A robot's battery pack, 200 mm wide, 84 mm high and 4.9 kg, slides 160 mm deep into the torso, and one of these guides at each inner corner must catch it, hold it and present the power plug. Measure from the pack's middle and its inner end face. The side plates' inner faces are 116 mm out, with 3.4 mm holes 2.5 mm short of the end face, 28 mm above and below the middle. The plug's centre is 74 mm out; its body is 21 × 10 mm, it must float 1.5 mm each way, and it hangs on two rubber bushes for 7 mm holes in a 5 mm wall, 18 mm either side. Its flange and the bushes need 4.5 mm behind the pack. Landing loads each guide with about 30 N. Only one side has a plug. Yearly need: 200.

One shape serves both corners: it is symmetric top to bottom, so turning it over makes the other hand. The second plug opening simply stays empty.

It is a box open towards the pack and towards the robot's middle, printed in PA12, with the 5 mm walls given for the plug's mounting. The pack enters 27 mm deep with 0.4 mm of play at top, bottom and side, close enough to stop it hammering. A 3 mm chamfer round the mouth catches a pack pushed in slightly off line.

The floor lies 4.5 mm behind the pack, where the flange and a 1 mm washer fit. Its opening is 24 × 13 mm, the plug's body plus 1.5 mm each way, with a 7 mm hole at either side. The bushes would spoil that float: round an M3 screw their rubber is only 2 mm thick, so it yields far less than 1.5 mm, and a 5.7 mm screw head could drag it through the 7 mm hole when the pack is drawn out. In place of each bush the plug's designer is therefore asked for a steel sleeve, 4 mm outside, 3.2 mm inside and 5.5 mm long. An M3 × 10 screw clamps it to the flange between two steel washers, 12 × 1 mm on the flange and 9 × 0.8 mm under the head, both with 3.2 mm holes, which the sleeve cannot enter. The floor and its holes are drawn for these: the sleeve has 1.5 mm clear all round and 0.5 mm of play lengthwise, and neither washer can pass the hole.

Two lugs, 15 × 10 mm, bridge the 10.6 mm from the box's side to the side plate. Each has a 2.3 mm hole for a tapping screw, so no inserts or nuts are needed.

The model, in FreeCAD:

```python
"""Battery guide. Leads a front corner of the pack onto the plug, and holds it against the jolts of running.
Drawn as the right-hand guide in the robot's frame: X to the right, Y forward, Z up.
The pack's middle lies at x = 0, z = 250, and its inner end face at y = 55."""

import FreeCAD as App
import Part
from FreeCAD import Vector

X = Vector(1, 0, 0)
Y = Vector(0, 1, 0)


def grid(xs, ys, zs):
    return [Vector(x, y, z) for x in xs for y in ys for z in zs]


def both(*sizes):
    return [s * size for size in sizes for s in (-1, 1)]


SIDE = 6.35
BACK_Y = -105
FRAME_X = 116
BATTERY, BATTERY_Z = (200, 160, 84), 250
BATTERY_SOCKET = Vector(-74, BACK_Y + BATTERY[1], BATTERY_Z)
XT90 = (21, 10, 10)
XT90_FLANGE = (46, 3, 18)
PLUG_FLOAT = 1.5
PLUG_SLEEVE = (4, 5.5)  # steel, round each of the plug's screws: outside, length, which is 0.5 more than the floor's thickness
PLUG_WASHERS = (1, 0.8)  # thickness of the 12 mm washer on the plug's flange, and of the 9 mm one under the screw's head
GUIDE_X, GUIDE_Y, GUIDE_WALL, GUIDE_PLAY = 48, (28, BATTERY_SOCKET.y + 0.5 + XT90_FLANGE[1] + PLUG_WASHERS[0]), 5, 0.4
GUIDE_SCREW_LENGTH = 16
GUIDE_SCREWS = grid([FRAME_X + SIDE], [52.5], [BATTERY_Z + z for z in both(28)])
PLUG_SCREW_GRIP = PLUG_SLEEVE[1] + sum(PLUG_WASHERS)
PLUG_SCREWS = grid([-BATTERY_SOCKET.x + x for x in both(18)], [GUIDE_Y[1] + PLUG_SLEEVE[1] + PLUG_WASHERS[1]], [BATTERY_Z])


def rods(points, way, d, length):
    return [Part.makeCylinder(d / 2, length, p, way) for p in points]


def block(xs, ys, zs):
    return Part.makeBox(xs[1] - xs[0], ys[1] - ys[0], zs[1] - zs[0], Vector(xs[0], ys[0], zs[0]))


(mouth, floor), side, half = GUIDE_Y, BATTERY[0] / 2 + GUIDE_PLAY, BATTERY[2] / 2 + GUIDE_PLAY
guide = block((GUIDE_X, side + GUIDE_WALL), (mouth, floor + GUIDE_WALL), [BATTERY_Z + z for z in both(half + GUIDE_WALL)])
guide = guide.cut(block((0, side), (mouth, floor), [BATTERY_Z + z for z in both(half)]))
mouth_edges = [e for e in guide.Edges
               if abs(e.CenterOfMass.y - mouth) < 0.01
               and abs(e.CenterOfMass.z - BATTERY_Z) < half + 0.1
               and e.CenterOfMass.x < side + 0.1]
guide = guide.makeChamfer(3, mouth_edges)

bosses = [block((side, FRAME_X), [p.y + y for y in both(7.5)], [p.z + z for z in both(5)]) for p in GUIDE_SCREWS]
guide = guide.multiFuse(bosses).removeSplitter()

cuts = rods(GUIDE_SCREWS, -X, 2.3, GUIDE_SCREW_LENGTH + 2)
cuts.append(block([-BATTERY_SOCKET.x + x for x in both(XT90[0] / 2 + PLUG_FLOAT)],
                  [floor + y for y in both(1.5 * GUIDE_WALL)],
                  [BATTERY_Z + z for z in both(XT90[2] / 2 + PLUG_FLOAT)]))
cuts += rods(PLUG_SCREWS, -Y, PLUG_SLEEVE[0] + 2 * PLUG_FLOAT, PLUG_SCREW_GRIP)  # the sleeves float in these
for c in cuts:
    guide = guide.cut(c)

result = guide.removeSplitter()
Part.show(result)
```
